This part closes a greased gear case in a robot's wrist and supports the outer ends of three parallel shafts. Along the case's length, with the front shaft as datum, they stand at 0, −80 and −160 mm. The outer two end in ball bearings, 32 mm outside and 9 mm wide, which stand out of the case by their full width and must be free to slide; each carries about 1.7 kN. The middle one is a fixed Ø17 pin that stands 7 mm out of the case and carries up to 3.3 kN.

The case's rim runs from −203 to +72 mm and is at most 122 mm wide. It takes M8 bolts at (−190, ±52) and (−130, ±52), and M5 screws at (−48, ±51) and (30, ±30). An 8 mm setting pin must pass at (60, 0). Grease is fed in here. 300 a year.

Three shaft ends have to line up with the case, so their seats belong in one solid plate. I mill it from 6061-T6, 14 mm thick, in two set-ups, with the case's own outline.

The bearing seats are Ø32.03 and 9.2 mm deep. The rings can slide as parts warm, with 0.2 mm of room. Behind each a relief of Ø26 keeps the plate off the inner ring and the shaft, and 3.3 mm of floor remains, so the seats stay blind and tight.

The pin sits in a blind Ø17 hole, 8 mm deep. At 3.3 kN on 17 × 7 mm it presses with 28 MPa, easy for this alloy.

The bolt and screw holes are plain clearance holes, 9 and 5.5 mm. An M10 × 1 thread at −40 mm takes the grease nipple.

With the Ø17 pin alone, the lid could turn about it. The M5 screws farthest from that pin, at 114 mm, have 0.25 mm of play, so the bearing seats, at 80 mm, could sit 0.18 mm to the side. The hole at (60, 0) is therefore reamed to 8 mm H7, like the case's own hole there, and from the inside, in one set-up with the seats. The setting pin, put through both, squares the lid while its screws are tightened.

CAD program (build123d, mm):

```python
"""Side lid. x runs along the case from the front shaft; the face on the case lies at z = 126, and the outside looks to +z."""

import math
from dataclasses import dataclass
from functools import cache
from build123d import *

DRAFT = 1.5
STOCK = 3  # on cast faces that are machined
LEAD_IN = 1
CUTTER_R = 10  # corners of milled flats
RING_SLIP = 0.03
THREADS = {3: (0.5, 3.4, 6.5, 5.5, 2.5), 4: (0.7, 4.5, 8, 7, 3), 5: (0.8, 5.5, 10, 8.5, 4), 6: (1, 6.6, 11, 10, 5), 8: (1.25, 9, 15, 13, 6),
           10: (1.5, 11, 18, 16, 8), 12: (1.75, 13.5, 20, 18, 10), 16: (2, 17.5, 26, 24, 14), 20: (2.5, 22, 33, 30, 17), 24: (3, 26, 40, 36, 19)}
BEARINGS = {"6002": (15, 32, 9), "6203": (17, 40, 12), "6906": (30, 47, 9), "16006": (30, 55, 9), "6007": (35, 62, 14),
            "6010": (50, 80, 16), "6011": (55, 90, 18), "6913": (65, 90, 13), "AXK1730": (17, 30, 4), "HK1712": (17, 23, 12), "GE40": (40, 62, 22)}  # bore, outside, width
APEX_X = -160
CASE_TOP = 126
CASE_LID = 14
CASE_REAR, CASE_HALF, CASE_NOSE_R, CASE_BOLTS = -203, 61, 48, (60, 104)
CASE_SCREWS = ((-48, 51), (-48, -51), (30, 30), (30, -30))
BEND_ZERO, LID_FLOAT = (60, 8, 12), 0.2  # x and diameter of the setting pin, and the rim's radius round it; the bearings' room to slide
IDLER_PIN = (17, 22, 8)
SLOPE = math.tan(math.radians(DRAFT))
WAYS = {"+x": ((0, 1, 0), (1, 0, 0)), "-x": ((0, 1, 0), (-1, 0, 0)), "+y": ((1, 0, 0), (0, 1, 0)), "-y": ((1, 0, 0), (0, -1, 0)), "+z": ((1, 0, 0), (0, 0, 1)), "-z": ((1, 0, 0), (0, 0, -1))}


def facing(way, x=0, y=0, z=0, turn=0):
    """The plane through a point that looks one way, turned about its normal."""
    return Plane(Plane((x, y, z), *WAYS[way]).location * Rot(0, 0, turn))


def moved(plane, x=0, y=0, z=0, flip=False):
    return Plane(plane.location * Pos(x, y, z) * Rot(180 * flip, 0, 0))


def polar(radius, angle):
    return radius * math.cos(math.radians(angle)), radius * math.sin(math.radians(angle))


def corners_of(length, width):
    return [(sx * length / 2, sy * width / 2) for sx, sy in ((1, 1), (-1, 1), (-1, -1), (1, -1))]


def pair_of(pitch):
    return [(-pitch / 2, 0), (pitch / 2, 0)]


def joined(arcs):
    """The face inside arcs (start, middle, end) that straight lines join; its normal is +z."""
    edges = []
    for (a, middle, b), following in zip(arcs, arcs[1:] + arcs[:1]):
        if (a - b).length > 1e-6:
            edges.append(Edge.make_three_point_arc(a, middle, b))
        edges.append(Edge.make_line(b, following[0]))
    face = Face(Wire(edges))
    return face if face.normal_at().Z > 0 else -face


def rounded(points):
    """A polygon whose corners (x, y, radius) are rounded."""
    arcs = []
    for before, (x, y, *radius), after in zip(points[-1:] + points[:-1], points, points[1:] + points[:1]):
        at, r = Vector(x, y), radius[0] if radius else 0
        u, v = (Vector(*before[:2]) - at).normalized(), (Vector(*after[:2]) - at).normalized()
        half = math.radians(u.get_angle(v)) / 2
        arcs.append((at + u * (r / math.tan(half)), at + (u + v).normalized() * (r / math.sin(half) - r), at + v * (r / math.tan(half))) if r else (at, at, at))
    return joined(arcs)


def tangent(a, b):
    """Angle of the outward normal of the line that runs from circle a to circle b."""
    return math.degrees(math.atan2(b[1] - a[1], b[0] - a[0]) - math.acos((a[2] - b[2]) / math.dist(a[:2], b[:2])))


def belt(circles, inset=0):
    """The outline that runs anticlockwise round circles (x, y, radius); a negative radius is a hollow."""
    arcs = []
    for before, (x, y, r), after in zip(circles[-1:] + circles[:-1], circles, circles[1:] + circles[:1]):
        start, end = tangent(before, (x, y, r)), tangent((x, y, r), after)
        sweep = (end - start) % 360 if r > 0 else -((start - end) % 360)
        arcs.append(tuple(Vector(x, y) + Vector(*polar(r - inset, start + sweep * f)) for f in (0, 0.5, 1)))
    return joined(arcs)


def oblong(x0, x1, y0, y1, radius=0):
    return rounded([(x0, y0, radius), (x1, y0, radius), (x1, y1, radius), (x0, y1, radius)])


def centred(length, width, radius=0):
    return oblong(-length / 2, length / 2, -width / 2, width / 2, radius)


def prism(face, plane, start, end, mode=Mode.ADD):
    extrude(plane.offset(start) * face, end - start, dir=plane.z_dir, mode=mode)


def cutter(profile, plane=Plane.XY):
    """The room that a turning tool of this section clears."""
    return Solid.revolve(plane.location * Rot(90, 0, 0) * rounded(profile), 360, Axis(plane.origin, plane.z_dir))


@dataclass(frozen=True)
class Pad:
    """A faced ring."""
    plane: Plane
    outer: float
    inner: float = 0
    stock: float = STOCK

    def rooms(self):
        return [cutter([(self.inner / 2, 0), (self.outer / 2, 0), (self.outer / 2, self.stock + 1), (self.inner / 2, self.stock + 1)], self.plane)]


@dataclass(frozen=True)
class Flat:
    """A faced oblong."""
    plane: Plane
    length: float
    width: float
    stock: float = STOCK

    def rooms(self):
        return [Solid.extrude(self.plane * centred(self.length, self.width, CUTTER_R), self.plane.z_dir * (self.stock + 1))]


@dataclass(frozen=True)
class Spigot:
    """A faced ring round a spigot with a lead-in."""
    plane: Plane
    outer: float
    d: float
    height: float

    def rooms(self):
        r, top = self.d / 2, self.height + STOCK + 1
        return [cutter([(r, 0), (self.outer / 2, 0), (self.outer / 2, top), (r - LEAD_IN, top), (r - LEAD_IN, self.height), (r, self.height - LEAD_IN)], self.plane)]


@dataclass(frozen=True)
class Seat:
    """An H7 bore with a lead-in; rough is the hole that it starts from."""
    plane: Plane
    d: float
    depth: float
    rough: float = 0
    lead: float = LEAD_IN

    def rooms(self):
        r = self.d / 2
        return [cutter([(0, -self.depth), (r, -self.depth), *([(r, -self.lead)] if self.lead else []), (r + self.lead, 0), (0, 0)], self.plane)]


@dataclass(frozen=True)
class Slot:
    """A blind slot with round ends, along the plane's x."""
    plane: Plane
    length: float
    width: float
    depth: float

    def mouth(self):
        return self.plane * belt([(*centre, self.width / 2) for centre in pair_of(self.length - self.width)])

    def rooms(self):
        return [Solid.extrude(self.mouth(), self.plane.z_dir * -self.depth)]


@dataclass(frozen=True)
class BackFaces:
    """Seats for a ring of screw heads, cut from the rim by a disc cutter."""
    plane: Plane
    points: list
    seat: float
    cutter: float
    width: float = 4

    def centres(self):
        return [Vector(p) + Vector(p).normalized() * (self.cutter - self.seat) / 2 for p in self.points]

    def rooms(self):
        return [Solid.make_cylinder(self.cutter / 2, self.width, moved(self.plane, c.X, c.Y)) for c in self.centres()]


@dataclass(frozen=True)
class Holes:
    """Drilled holes; depth is that of the full diameter."""
    plane: Plane
    points: list
    d: float
    depth: float
    through: bool = False
    thread: tuple = ()  # diameter, pitch, depth
    spot: tuple = ()  # diameter, depth below the plane, metal above it
    reamed: bool = False

    def places(self, lift=0):
        return [self.plane.location * Pos(x, y, lift) for x, y in self.points]

    def rooms(self):
        r, top = self.d / 2, self.spot[2] if self.spot else 0
        mouth, level = ([(self.spot[0] / 2, top), (self.spot[0] / 2, -self.spot[1])], -self.spot[1]) if self.spot else ([], top)
        if self.thread:
            major, _, length = self.thread
            wall = [(major / 2, level), (major / 2, -length)] + ([(r, -length), (r, -self.depth)] if length < self.depth else [])
        else:
            wall = [(r, level), (r, -self.depth)]
        drill = cutter([(0, top), *mouth, *wall, (0, -self.depth - (0 if self.through else 0.6 * r))])
        return [place * drill for place in self.places()]


def tapped(plane, points, size, length, through=False, spot=(), pitch=None):
    pitch = pitch or THREADS[size][0]
    return Holes(plane, points, round(size - pitch - 0.001, 1), length if through else length + 3 * pitch, through, (size, pitch, length), spot)


def cleared(plane, points, size, depth, sunk=None, above=0):
    """Clearance holes; sunk gives them a spot face or counterbore of that depth."""
    return Holes(plane, points, THREADS[size][1], depth, True, spot=(THREADS[size][2], sunk, above) if sunk is not None else ())


def machine(*features):
    """Mills the faces, then bores, then drills."""
    for kinds in ((Pad, Flat, Spigot, BackFaces), Seat, (Slot, Holes)):
        rooms = [room for feature in features if isinstance(feature, kinds) for room in feature.rooms()]
        if rooms:
            add(rooms, mode=Mode.SUBTRACT)


def seat_for(number, press):
    """The bore for a bearing's outer ring."""
    return BEARINGS[number][1] - press


def level(low, high, reach=600):
    """A slab across y that thins from the parting, so that its level faces draw."""
    return rounded([(0, low), (reach, low + reach * SLOPE * 0.7), (reach, high - reach * SLOPE * 0.7), (0, high), (-reach, high - reach * SLOPE * 0.7), (-reach, low + reach * SLOPE * 0.7)])


CASE_BOLT_POINTS = [(APEX_X + x, y) for x, y in corners_of(*CASE_BOLTS)]
LID_FACE = facing("+z", z=CASE_TOP + CASE_LID)


def case_outline():
    return belt([(CASE_REAR + 14, 14 - CASE_HALF, 14), (APEX_X / 2 + 10, 30 - CASE_HALF, 30), (0, 0, CASE_NOSE_R), (BEND_ZERO[0], 0, BEND_ZERO[2]), (0, 0, CASE_NOSE_R), (APEX_X / 2 + 10, CASE_HALF - 30, 30), (CASE_REAR + 14, CASE_HALF - 14, 14)])


@cache
def lid_features():
    outer, depth = BEARINGS["6002"][1], BEARINGS["6002"][2] + LID_FLOAT
    features = {"idler pin": Seat(facing("-z", APEX_X / 2, 0, CASE_TOP), IDLER_PIN[0], IDLER_PIN[2], lead=0.5)}
    for name, x in (("rear", APEX_X), ("centre", 0)):
        features |= {f"{name} bearing": Seat(facing("-z", x, 0, CASE_TOP), seat_for("6002", -RING_SLIP), depth, lead=0.5), f"{name} relief": Seat(facing("-z", x, 0, CASE_TOP + depth), outer - 6, 1.5, outer - 6, 0)}
    return features | {"bolts": cleared(LID_FACE, CASE_BOLT_POINTS, 8, CASE_LID), "screws": cleared(LID_FACE, CASE_SCREWS, 5, CASE_LID), "grease": tapped(LID_FACE, [(APEX_X / 4, 0)], 10, CASE_LID, through=True, pitch=1),
                       "zero pin": Holes(facing("-z", z=CASE_TOP), [(BEND_ZERO[0], 0)], BEND_ZERO[1], CASE_LID, True, reamed=True)}  # H7, reamed with the seats; the setting pin squares the lid on the case


def wall(plane, length, height, t):
    """A flange bent up at a radius of one thickness; the plane's origin is its outer corner, and x points inward."""
    with BuildSketch() as section:
        with BuildLine():
            RadiusArc((2 * t, 0), (0, 2 * t), 2 * t)
            Polyline((0, 2 * t), (0, height), (t, height), (t, 2 * t))
            RadiusArc((t, 2 * t), (2 * t, t), -t)
            Line((2 * t, t), (2 * t, 0))
        make_face()
    prism(section.face(), Plane(plane.origin, plane.x_dir, plane.x_dir.cross(plane.z_dir)), -length / 2, length / 2)


with BuildPart() as lid:
    prism(case_outline(), Plane.XY, CASE_TOP, CASE_TOP + CASE_LID)
    machine(*lid_features().values())

result = lid.part
```
